- Where the power cable enters a servo motor's frame, this part must seal both the cable and the outlet that covers the entry, to IP55.
- Datum: the frame's flat top, midway between the outlet's two screws; y runs rearward.
- Outlet foot: 27.4 wide, from y = −11 to +7.6, narrowing to 18.4 in front. Pads 4.2 across at x = ±11 hold it 0.8 off the frame.
- Cable: 7.6 across, along y, axis 5.2 up. The outlet's saddle over it has a radius of 4.7 and starts at y = −9.5, behind the outlet's front wall; a metal flange on the cable begins at y = −6.6.
- Window in the frame: 15.6 × 8.4, corners 2.5, centred at y = +2, wall 2.0 at its thinnest. Four loose cores pass through it and must not chafe.
- Oil mist; 20,000 a year.

Three jobs meet in one spot: a flat joint, a round cable and a sharp window. One moulded piece does all three and leaves no seam between separate seals. NBR stands the oil mist, and a shut mould with a pin for the cable's hole forms it.

The base is 1.0 thick in a gap of 0.8, so it is squeezed 20%, and the outlet's pads stop the screws from crushing it. Notches open to the side let the pads through and keep both screws outside the seal, with 1.05 mm of seal left beside the frame's window.

The bush has a 7.4 hole for the 7.6 cable and an outer radius of 4.95. The saddle, at 4.7, presses it 0.25 onto the jacket. It is 2.6 long and ends just before the metal flange.

Below the base a collar 1.9 deep lines the window with 0.75 mm of rubber and holds the cores 0.8 mm off its bare inner edge.

The part in build123d (millimetres):

```python
"""Power seal. z = 0 is the outlet's underside, 0.8 above the frame's top; x and y are the brief's."""

from build123d import *

SEAL_T = 1
SEAL_GAP = 0.8
SEAL_WINDOW_R = 1.7
PAD_D = 4.2
BUSH_L = 2.6
BUSH_WALL = 1.15
BUSH_GRIP = 0.2
POWER_AT = 79.5
POWER_SCREW_X = 11
POWER_CABLE_D = 7.6
POWER_CABLE_Z = 4.4
POWER_FOOT = [(9.2, -11), (13.7, -3), (13.7, 4.9), (9.8, 7.6)]
POWER_BUSH = (POWER_CABLE_D, POWER_CABLE_Z, -9.5)  # cable's diameter, height of its axis, front of the outlet's saddle
WINDOW, WINDOW_AT, WINDOW_R = (15.6, 8.4), 81.5, 2.5  # the cores' way into the frame
GROMMET_BORE, GROMMET_H, GROMMET_PLAY = (14, 6.8), 1.9, 0.1  # the seal lines it


def both_sides(side, radius):
    """A symmetric outline from the points of one side, with round corners."""
    with BuildSketch() as outline:
        Polygon(*side, *[(-x, y) for x, y in reversed(side)], align=None)
        fillet(outline.vertices(), radius)
    return outline.sketch


def arch(bush, wall, start, length):
    """A round-topped block about a cable; it starts that far behind the saddle's front."""
    bore, height, front = bush
    r = bore / 2 + wall
    with BuildPart() as block:
        with BuildSketch(Plane.XZ.offset(-front - start)):
            with Locations((0, height)):
                Circle(r)
            Polygon((-r - 0.1, 0), (r + 0.1, 0), (r, height), (-r, height), align=None)
        extrude(amount=-length)
    return block.part


def make_seal(foot, screw_x, bush, window, window_y):
    """A gasket with a bush for the cable"""
    bore, height, front = bush
    with BuildPart() as seal:
        with BuildSketch(Plane.XY.offset(-SEAL_GAP)):
            add(both_sides(foot, 1.2))
            offset(amount=-0.2)
            with GridLocations(2 * screw_x + PAD_D, 1, 2, 1):
                SlotCenterToCenter(PAD_D, PAD_D + 0.1, mode=Mode.SUBTRACT)
            with Locations((0, window_y)):
                RectangleRounded(*window, SEAL_WINDOW_R, mode=Mode.SUBTRACT)
        extrude(amount=SEAL_T)
        add(arch(bush, BUSH_WALL, 0.1, BUSH_L))
        with Locations((0, front, height)):
            Cylinder((bore - BUSH_GRIP) / 2, 3 * BUSH_L, rotation=(90, 0, 0), mode=Mode.SUBTRACT)
    return seal.part


with BuildPart() as seal:
    add(make_seal(POWER_FOOT, POWER_SCREW_X, POWER_BUSH, GROMMET_BORE, WINDOW_AT - POWER_AT))
    with BuildSketch(Plane.XY.offset(-SEAL_GAP)):
        with Locations((0, WINDOW_AT - POWER_AT)):
            RectangleRounded(WINDOW[0] - GROMMET_PLAY, WINDOW[1] - GROMMET_PLAY, WINDOW_R)
            RectangleRounded(*GROMMET_BORE, SEAL_WINDOW_R, mode=Mode.SUBTRACT)
    extrude(amount=-GROMMET_H)

result = seal.part
```
